Permanent top for a small lithium battery case that children handle. Datum: the case's rim, with x measured forward from its rear end and y from its centre line, mm.

- Rim: 33 long, 28 wide, corner radius 1.6, ABS wall 1.1 thick.
- Pouch cell: x 1.4 to 26.4, 25 wide, top 1.3 below the rim. It may swell, and must not be pressed by a sharp edge.
- Socket: in the front wall at y 7.5, 6 wide, top level with the rim.
- The closed case slides forward under a flat deck 1.2 above the rim.
- It must line itself up on the case before it is fixed, and can't be opened afterwards.
- Yearly need: 100,000.

ABS matches the case, so the two can be welded ultrasonically, and a sound weld keeps a child out. Flat on flat, the plate would spread the vibration over the whole 1.1 mm of the rim and melt unevenly, and the weld couldn't be relied on. So a ridge on the plate's underside starts the melt. It is 0.3 mm high, 0.6 mm wide at its base and 0.06 mm at its tip, and runs along the middle of the rim, left out over the socket. The lid is drawn as moulded, with the ridge still whole. While the lid rests on it before welding, the 0.5 mm lip still reaches 0.2 mm into the case. Once melted and spread over the rim, the ridge is a film of at most 0.09 mm. The plate is 1 mm thick, which with that film leaves at least 0.11 mm under the deck. Its upper edge has a 0.4 mm chamfer, so it doesn't catch on the way in.

A lip 0.5 mm deep drops inside the rim with 0.05 mm of play and holds the lid in line for welding. A plain square lip could press into a swollen pouch, so this one is bevelled at 45 degrees on the inside. It is only 0.25 mm wide at its tip, which stays outside the pouch's outline. Over the pouch itself there is only the flat plate and the slope.

The lip is interrupted at the socket, which fills the wall there up to the rim. The lid is injection moulded and parts at the plate's underside.

CAD program (build123d, mm):

```python
"""Battery lid. The origin is 18 mm ahead of the case's rear end and 15.8 mm below its rim."""

from build123d import *

ROTOR_X = 30
WALL = 1
PLAY = 0.2
DECK_Z = 17
ARM_W = 4.7
NOSE_X = ROTOR_X + ARM_W / 2
HULL_WALL = 1.2
HULL_Z = 11
NECK_X = 56
FORK_X = 46
TONGUE_END = 88.2
HULL = [(-11, 15.4, HULL_Z), (15.5, 15.4, HULL_Z), (NOSE_X, 11.8, HULL_Z), (FORK_X, 4.2, DECK_Z), (NECK_X, 3.4, 18.2), (64, 3, 19.2), (70, 2.5, 20.6), (TONGUE_END, 2, 20.8)]
HULL_W = 2 * HULL[0][1]
CASE_X, CASE_WALL, CASE_R = (-18, 15), 1.1, 1.6
CASE_W = HULL_W - 2 * HULL_WALL - 2 * PLAY
CASE_TOP = DECK_Z - PLAY
LID_Z = CASE_TOP - WALL
LID_LIP = 0.5
LID_LIP_W = 0.3
RIDGE_W, RIDGE_H, RIDGE_LEAN = 0.6, 0.3, 42  # the lean of its sides leaves 0.06 at the tip
SOCKET_W = 6
PLUG_Y = 7.5


def case_plan(inside=0.0):
    with BuildSketch() as plan:
        with Locations((sum(CASE_X) / 2, 0)):
            RectangleRounded(CASE_X[1] - CASE_X[0] - 2 * inside, CASE_W - 2 * inside, max(CASE_R - inside, 0.3))
    return plan.sketch


with BuildPart() as lid:
    extrude(Plane.XY.offset(LID_Z) * case_plan(), amount=WALL)
    chamfer(lid.edges().group_by(Axis.Z)[-1], 0.4)
    # a ridge along the middle of the case's rim starts the weld and melts away in it; it is left out over the socket
    extrude(Plane.XY.offset(LID_Z) * case_plan((CASE_WALL - RIDGE_W) / 2), amount=RIDGE_H, dir=(0, 0, -1), taper=RIDGE_LEAN)
    extrude(Plane.XY.offset(LID_Z) * case_plan((CASE_WALL + RIDGE_W) / 2), amount=RIDGE_H, dir=(0, 0, -1), taper=-RIDGE_LEAN, mode=Mode.SUBTRACT)
    with Locations((CASE_X[1], PLUG_Y, LID_Z)):
        Box(6 * WALL, SOCKET_W + 2 * PLAY, RIDGE_H, align=(Align.CENTER, Align.CENTER, Align.MAX), mode=Mode.SUBTRACT)
    # a narrow, bevelled lip locates the lid for welding; its tip ends outside the pouch, so that only the flat and the slope are over it
    with BuildSketch(Plane.XY.offset(LID_Z)):
        add(case_plan(CASE_WALL + 0.05))
        with Locations((CASE_X[1], PLUG_Y)):
            Rectangle(6 * WALL, SOCKET_W + 2 * PLAY, mode=Mode.SUBTRACT)
    extrude(amount=-LID_LIP)
    extrude(Plane.XY.offset(LID_Z) * case_plan(CASE_WALL + LID_LIP_W + LID_LIP), amount=LID_LIP, dir=(0, 0, -1), taper=-45, mode=Mode.SUBTRACT)

result = lid.part
```
